The user of a leg press pushes against this plate with both feet. It is welded on a frame of 40 mm wide steel ribs that hinges at its lower edge.

Measured from the hinge axis, two ribs run lengthways from 5 to 355 mm, centred 172 mm to either side of the middle. Two more run across between them, centred at 55 and 332 mm. Their tops are level. Lock handles come in to 300 mm from the middle on both sides.

The feet bring 3.3 kN, and some users stand wide, with a whole foot outside the ribs. Shoes must not slip, even when damp. For the other exercise the plate lies flat and a cushion rests on it, so nothing sharp may stand up. Rolled chequer plate cannot be had, and there is no money for a large press tool. 1,500 a year.

A wide stance decides the thickness. The plate is 568 mm wide, so it clears the handles by 16 mm a side and overhangs the ribs by 92 mm. One foot at the middle of the overhang gives 1,650 N × 46 mm over 250 mm of plate: in 4 mm S235, 75,900 / 667 mm³ = 114 MPa. Peaks at the rib's edge will be higher, so this needs a load test.

For grip, a turret press embosses staggered lugs, 28 × 7 mm and 1.5 mm high, at 45° each way. One small tool makes them all, and their sloped sides spare the cushion.

The flat runs from 22 to 364 mm and covers both cross ribs. Beyond it, a 27 mm lip is bent 20° away from the feet, which stiffens the free edge and turns it out of reach of the shoes. The corners have a 10 mm radius.

The part in CadQuery (millimetres):

```python
"""Upper tread."""

from math import cos, radians, sin, tan
import cadquery as cq

UPPER_W, UPPER_FROM, UPPER_TO, UPPER_T, LIP_L, LIP_ANGLE, UPPER_R = 568, 22, 364, 4, 27, 20, 10
TREAD_L, TREAD_W, TREAD_H, TREAD_PITCH = 28, 7, 1.5, 57


def treads(start, end, width):
    """Places of the raised lugs: two staggered grids at 45 degrees each way, clear of the edges."""
    step, edge = TREAD_PITCH / 2, 19
    rows, columns = int((end - start - 2 * edge) / step), int((width / 2 - edge) / step)
    return [
        (start + edge + i * step, j * step, 45 if i % 2 else -45)
        for i in range(rows + 1)
        for j in range(-columns, columns + 1)
        if (i + j) % 2
    ]


UPPER_TREADS = treads(UPPER_FROM, UPPER_TO - 10, UPPER_W)


def emboss(body, spots, t):
    boss = cq.Workplane("XY").slot2D(TREAD_L, TREAD_W).extrude(TREAD_H, taper=45).val()
    lugs = cq.Workplane(
        obj=cq.Compound.makeCompound(
            [boss.moved(cq.Location((x, y, 0), (0, 0, 1), a)) for x, y, a in spots]
        )
    )
    return body.union(lugs.translate((0, 0, t))).cut(lugs)


def upper_blank():
    z, lip = UPPER_T / 2, radians(LIP_ANGLE)
    miter = z * tan(lip / 2)
    end_x, end_z = UPPER_TO + LIP_L * cos(lip), z - LIP_L * sin(lip)
    dx, dz = z * sin(lip), z * cos(lip)
    blank = (
        cq.Workplane("XZ")
        .polyline([
            (UPPER_FROM, 0),
            (UPPER_TO - miter, 0),
            (end_x - dx, end_z - dz),
            (end_x + dx, end_z + dz),
            (UPPER_TO + miter, UPPER_T),
            (UPPER_FROM, UPPER_T),
        ])
        .close()
        .extrude(UPPER_W / 2, both=True)
    )
    # bent to an inner radius of the thickness
    blank = blank.edges(cq.selectors.NearestToPointSelector((UPPER_TO - miter, 0, 0))).fillet(UPPER_T)
    blank = blank.edges(cq.selectors.NearestToPointSelector((UPPER_TO + miter, 0, UPPER_T))).fillet(2 * UPPER_T)
    # rounded corners
    return blank.edges("|Z").fillet(UPPER_R).faces(">X").edges("not |Y").fillet(UPPER_R)


result = emboss(upper_blank(), UPPER_TREADS, UPPER_T)
```
